A walking robot carries its control board on its back, and this hood guards it in falls. From the middle of the board's outer face (u right, v up, w outward, in mm), four posts end at w 25, u ±35, v ±22.5, with M3 threads, and the trunk's wall is at w -11.6; sockets open downward at v -31 for a charger's barrel plug (u -24, w 5.8), a 15.6 x 8.4 battery socket (u 2, w 4.2) and a USB plug with a 10.6 x 8.5 grip (u 23, w 2). Leg leads leave downward near u ±47 and a head lead upward at u -25; the top holds a snap-in switch (cut-out 19.2 x 13, panel 0.8 to 2.5) and an aerial grommet for a 5 mm hole. Drive screws below v -34 must stay reachable, the deck's top is at v 39, and shoulders turn beyond u ±67; 500 yearly.

Everything passes through the top and floor, so I make those two flaps of one back panel and fold the sides round separately. Laser-cut 1.5 mm 5052-H32 allows all openings in the flat, and its thickness lies within the switch's panel range.

The hood is 122 wide, which leaves 6 to the shoulders. Each side has two bends of 45 degrees, with a slope 17 deep between them, so a fall onto the back and side meets a slope rather than a sharp edge. The sides are folded first, then top and floor close over them with gaps of 0.5.

The floor's underside is at v -32. The sockets' mouths thus lie within its thickness, and the drive screws stay free below it. The USB opening is 11.5 x 9.5, which leaves about 0.4 round the grip once coated and is to be tried on the first folded hoods; the battery's is 17 x 9.5. Open-ended slots 15 wide for the leg leads and 10 for the head lead let the hood come off without unplugging them. Four 3.4 holes take the M3 screws.

The part in build123d (millimetres):

```python
"""Back cover. A hood over the board: sides folded twice, top and floor once, with the ports in its floor and switch and aerial in its top.

The origin lies in the trunk, not on the board: x = -u, y = w + 32.1, z = v + 57.5.
"""

from build123d import *

T = 1.5
M3_HOLE = 3.4
FACE = 19  # the trunk's middle plane, y = 0, to the inside of its wall
FRAME = FACE + T
DECK_Z = 96.5
BOARD_T = 1.6
BOARD_Z = 57.5
BOARD_HOLES = [(u, v) for u in (-35, 35) for v in (-22.5, 22.5)]
BOARD_POST, COVER_POST = 10, 25
BOARD_Y = FRAME + BOARD_POST
PORTS = {"charge": (-24, 5.8, 10.5, 12.5), "battery": (2, 4.2, 17, 9.5), "usb": (23, 2, 11.5, 9.5)}  # u, height over the board, opening; the last takes a mini-B plug's 10.6 x 8.5 grip
COVER_Y = BOARD_Y + BOARD_T + COVER_POST + T
COVER_HALF, COVER_FACET, COVER_LOW, COVER_GAP = 44, 17, 25.5, 0.5
COVER_RELIEF, FLOOR_GAP = 4, 2  # the floor stands off the hip servos' screws
ARCH_X, ARCH_W, ARCH_Y = 47, 15, 37  # leg leads
NECK_SLOT_X, NECK_SLOT_W = 25, 10  # head lead
SWITCH_AT = (-18, 45)
AERIAL_AT = (2, 45)
GROMMET_HOLE = 5
SWITCH_CUT_L = 19.2
SWITCH_CUT_W = 13
UP = (0, 0, 1)


def bent_section(plane, outside, t=T, inner=None):
    """Section of a bent sheet, from the corners of its outer face, which turn left."""
    outer = (inner or t) + t
    points = [Vector(*p) for p in outside]
    normals = [(b - a).normalized().rotate(Axis.Z, 90) for a, b in zip(points, points[1:])]
    with BuildSketch(plane) as section:
        with BuildLine():
            for radius in (outer, outer - t):
                here = points[0] + normals[0] * (outer - radius)
                for corner, m, n in zip(points[1:], normals, normals[1:]):
                    centre = corner + (m + n) * (outer / (1 + m.dot(n)))
                    Line(here, centre - m * radius)
                    here = ThreePointArc(*(centre - v * radius for v in (m, (m + n).normalized(), n))) @ 1
                Line(here, points[-1] + normals[-1] * (outer - radius))
            for end in (0, -1):
                Line(points[end], points[end] + normals[end] * t)
        make_face()
    return section.sketch


def mirrored(half):
    """A whole outline from its right half, listed from below."""
    return [*half, *((-x, y) for x, y in reversed(half))]


side, rim, fold = COVER_HALF + COVER_FACET, FRAME + COVER_GAP, COVER_HALF - 2 * T
profile = [(side, rim), (side, COVER_Y - COVER_FACET), (COVER_HALF, COVER_Y)]
skirt = [*profile[:2], (COVER_HALF + COVER_RELIEF, COVER_Y - COVER_RELIEF)]
height = DECK_Z - COVER_LOW
with BuildPart() as cover:
    extrude(bent_section(Plane.YZ, [(rim, COVER_LOW), (COVER_Y, COVER_LOW), (COVER_Y, DECK_Z), (rim, DECK_Z)]), amount=side, both=True)
    with BuildSketch():
        Polygon(*mirrored([*skirt, (fold, COVER_Y - COVER_RELIEF), (fold, COVER_Y)]), align=None)
    extrude(amount=DECK_Z, mode=Mode.INTERSECT)
    extrude(bent_section(Plane.XY.offset(COVER_LOW + 2 * T), mirrored(profile)), amount=height - 4 * T, dir=UP)
    for points in (skirt, mirrored(skirt)[3:]):
        extrude(bent_section(Plane.XY.offset(COVER_LOW + T + COVER_GAP), points), amount=height - 2 * (T + COVER_GAP), dir=UP)
    with BuildSketch(Plane.XY.offset(COVER_LOW)):
        for u, over, width, depth in PORTS.values():
            with Locations((-u, BOARD_Y + BOARD_T + over)):
                Rectangle(width, depth)
        with Locations((-ARCH_X, rim), (ARCH_X, rim)):
            SlotCenterToCenter(2 * (ARCH_Y - rim), ARCH_W, rotation=90)
        with Locations((0, rim)):
            Rectangle(2 * ARCH_X, 2 * FLOOR_GAP)
    extrude(amount=T, mode=Mode.SUBTRACT)
    with BuildSketch(Plane.XY.offset(DECK_Z)):
        with Locations((NECK_SLOT_X, rim)):
            SlotCenterToCenter(2 * (ARCH_Y - rim), NECK_SLOT_W, rotation=90)
        with Locations(SWITCH_AT):
            Rectangle(SWITCH_CUT_L, SWITCH_CUT_W)
        with Locations(AERIAL_AT):
            Circle(GROMMET_HOLE / 2)
    extrude(amount=-T, mode=Mode.SUBTRACT)
    with BuildSketch(Plane.XZ.offset(-COVER_Y)):
        with Locations(*[(u, BOARD_Z + v) for u, v in BOARD_HOLES]):
            Circle(M3_HOLE / 2)
    extrude(amount=T, mode=Mode.SUBTRACT)

result = cover.part
```
